Under the drone's dome, the flight controller has to sit above an opening in the frame's centre plate. Please design what carries it.

All positions are from the middle of the flight board, y toward the tail. The board is 46 x 46 mm and stands on four foam pads, 10 x 10 x 4 mm, centred at x, y = ±16. The centre plate is flat, and its opening is 53 wide and runs from y = -42 to y = 24. Threaded M3 inserts lie under the plate at x = ±36, y = 11, with clearance holes above them. A lead drops from the board's front edge through the opening, so keep clear ahead of y = -25.

The load is the light board and the push of a thumb seating its plugs. It is dry in there, but the frame vibrates. 2,000 a year.

A flat board on a flat plate needs only a flat carrier. I cut it from 1.6 mm FR4 glass-epoxy sheet, routed and drilled, which is stiff and insulating and needs no mould.

The main area is 61 x 46 mm. It overlaps the 53 mm opening by 4 mm on each side, so the push of a plug goes into the centre plate there. It stops at y = -23, which leaves the way free for the lead that drops in front.

Two ears widen it to 82 mm and reach the inserts. Their holes are 3.8 mm, loose enough for M3 screws to find inserts that were set in another piece. There is a 24 mm hole in the middle, which stays clear of the four pads. All corners have a 3 mm radius.

CAD program (CadQuery, mm):

```python
"""Avionics tray. Carries the flight board over the centre plate's window. The board's middle is at x = 0, y = -5 here; z = 0 is the tray's underside."""

import cadquery as cq

M3_LOOSE = 3.8
PLATE_T = 1.6
AVIONICS_W, AVIONICS_SCREWS, AVIONICS_EARS = 61, [(36, 6), (-36, 6)], (-41, 41, -9, 11)
FLIGHT_AT = (0, -5)
FLIGHT_SIZE = 46

x0, x1, y0, y1 = AVIONICS_EARS

tray = (
    cq.Workplane("XY")
    .moveTo(*FLIGHT_AT)
    .rect(AVIONICS_W, FLIGHT_SIZE)
    .extrude(PLATE_T)
    .union(
        cq.Workplane("XY")
        .moveTo((x0 + x1) / 2, (y0 + y1) / 2)
        .rect(x1 - x0, y1 - y0)
        .extrude(PLATE_T)
    )
    .edges("|Z")
    .fillet(3)
)
tray = tray.cut(cq.Workplane("XY").pushPoints([FLIGHT_AT]).circle(24 / 2).extrude(PLATE_T))
tray = tray.cut(cq.Workplane("XY").pushPoints(AVIONICS_SCREWS).circle(M3_LOOSE / 2).extrude(PLATE_T))

result = tray
```
